The lower end of a spring balancer's rod swings on a fixed pin. This piece joins the two.

- Datum: centre of the pin's bearing, a self-aligning roller bearing 40 × 80 × 28 that must be replaceable.
- Rod: 45 across, with flats 36 apart and a chamfer of 2 at its shoulder, and an M24 end 30 long. Its shoulder bears 95 from the datum, and is tightened to 62 kN. It must never unscrew.
- Pull along the rod: 3.2 to 22.6 kN, at every stroke of the arm.
- Swing about the pin: almost 180°.
- Behind it, the pin's 100 flange lies 28 from the bearing's mid-plane.
- A 78 cap covers the bearing's outer side.
- Indoors, dusty; 800 a year.

The bearing wants a round head and the rod a flat shoulder, so I flame-cut one keyhole shape from 50 plate, S355. Half that thickness is 25, which clears the pin's flange by 3 all the way round the swing.

The head is 108 across. Beside the bore it leaves 14 a side, or about 1,500 mm² in all, and 22.6 kN makes 15 MPa. The bearing goes in from the outside against a lip of 70 bore, and a retaining ring holds it.

The neck narrows to 84 and ends 95 from the centre. The flame leaves that end rough and out of square, so it is cut 3 too long and milled back, square to the thread. The rod's shoulder presses there with about 80 MPa. The M24 thread is 36 deep, so the rod's end never bottoms, and the drill stops short of the bearing's bore.

Since the 62 kN of tightening is well above the working pull, the joint stays closed. A 6 mm pin, drilled through neck and rod together, locks it.

CAD program (FreeCAD, mm):

```python
"""Rod eye."""

import math

import FreeCAD as App
import Part
from FreeCAD import Vector

UP = Vector(0, 0, 1)
DOWN = Vector(0, 0, -1)
LEFT = Vector(0, -1, 0)
PITCH = {24: 3}
TIGHT = 0.02  # a housing's bore under its bearing's outside, for bearings above 20 mm bore

# sealed spherical roller bearing BS2-2208-2RS
BEARING_OUTSIDE = 80
BEARING_WIDTH = 28

EYE_T = 50
EYE_W = 108
EYE_NECK = 95
SEAT_D = BEARING_OUTSIDE - TIGHT  # The housing's bore, N7.
SEAT_DEPTH = 39
SEAT_LEAD = 1
SEAT_Z = EYE_T / 2 - SEAT_DEPTH
CIRCLIP_Z = SEAT_Z + BEARING_WIDTH
THREAD_D = 24
THREAD_DEPTH = 36
ROD_PIN_D, ROD_PIN_Z = 6, -21


def outline(circles):
    """An outline of arcs and their tangents, anticlockwise round circles (x, y, radius)."""
    def on_circle(circle, angle):
        x, y, radius = circle
        return Vector(x + radius * math.cos(angle), y + radius * math.sin(angle), 0)

    following = circles[1:] + circles[:1]
    angles = []
    for a, b in zip(circles, following):
        dx, dy = b[0] - a[0], b[1] - a[1]
        angles.append(math.atan2(dy, dx) - math.acos((a[2] - b[2]) / math.hypot(dx, dy)))

    edges = []
    for a, b, start, end in zip(circles, following, angles, angles[1:] + angles[:1]):
        p, q = on_circle(a, start), on_circle(b, start)
        middle = start + ((end - start) % (2 * math.pi)) / 2
        edges.append(Part.LineSegment(p, q).toShape())
        edges.append(Part.Arc(q, on_circle(b, middle), on_circle(b, end)).toShape())
    return Part.Face(Part.Wire(edges))


def drill(d, depth, mouth, way):
    """Cutters for a tapped hole. A thread is plain, with its core hole and the drill's point below it."""
    core = d / 2 - PITCH[d] / 2
    deep = depth + 2 * PITCH[d]
    return [
        Part.makeCylinder(d / 2, depth, mouth, way),
        Part.makeCylinder(core, deep, mouth, way),
        Part.makeCone(core, 0, 0.6 * core, mouth + way * deep, way),
    ]


x = EYE_W / 2
eye = outline([(0, 0, x), (x - 22, EYE_NECK - 10, 10), (22 - x, EYE_NECK - 10, 10)])
eye.translate(Vector(0, 0, -EYE_T / 2))
eye = eye.extrude(Vector(0, 0, EYE_T))

cutters = [
    # bearing seat with its lead-in, and the bore below it
    Part.makeCylinder(SEAT_D / 2, SEAT_DEPTH, Vector(0, 0, SEAT_Z), UP),
    Part.makeCone(SEAT_D / 2 + SEAT_LEAD, SEAT_D / 2, SEAT_LEAD, Vector(0, 0, EYE_T / 2), DOWN),
    Part.makeCylinder(70 / 2, 11, Vector(0, 0, SEAT_Z), DOWN),
    # circlip groove
    Part.makeCylinder(83.5 / 2, 2.65, Vector(0, 0, CIRCLIP_Z), UP),
]
cutters += drill(THREAD_D, THREAD_DEPTH, Vector(0, EYE_NECK, 0), LEFT)
# rod pin hole
cutters.append(Part.makeCylinder(ROD_PIN_D / 2, EYE_T, Vector(0, EYE_NECK + ROD_PIN_Z, EYE_T / 2), DOWN))

for cutter in cutters:
    eye = eye.cut(cutter)

result = eye.removeSplitter()
Part.show(result)
```
